The foot of a robot stands flat on a machine's deck. In its underside is an 88 mm opening, used once to reach screws inside, which must then be covered against dust. Around the opening is a recess 118 mm across and 6 mm deep, with four M4 threads evenly spaced on a 104 mm circle. Nothing may stand out below the foot. The air inside is under slight suction, so a small leak only draws air in. The plate carries no load, and 300 are needed a year.

With no load and a small leak allowed, a plain disc is enough: no rim, no gasket.

It is laser-cut from 1.5 mm DC01 and zinc plated, since it sits unseen under the foot and needs no paint. The diameter is 116 mm, which leaves 1 mm all round in the recess and overlaps the opening by 14 mm.

Four 4.5 mm holes on the 104 mm circle take M4 button screws. Plate and heads together are 1.5 + 2.2 = 3.7 mm thick, so they stay 2.3 mm inside the 6 mm recess and cannot lift the foot off the deck.

CAD program (FreeCAD, mm):

```python
"""Bottom plate."""

import math
import FreeCAD as App
import Part
from FreeCAD import Vector

CLEAR = {2: 2.4, 3: 3.4, 4: 4.5, 8: 9}
SHEET_T = 1.5
BOTTOM_D = 118
BOTTOM_PCD = 104


def polar(r, angle):
    return Vector(r * math.cos(math.radians(angle)), r * math.sin(math.radians(angle)), 0)


def ring(pcd, count, start=0):
    return [polar(pcd / 2, start + 360 * k / count) for k in range(count)]


def disc(d, t, pierced, hole):
    plate = Part.makeCylinder(d / 2, t)
    return plate.cut([Part.makeCylinder(hole / 2, t + 2, p - Vector(0, 0, 1)) for p in pierced])


def bottom_plate():
    return disc(BOTTOM_D - 2, SHEET_T, ring(BOTTOM_PCD, 4, 45), CLEAR[4])


result = bottom_plate()
Part.show(result)
```
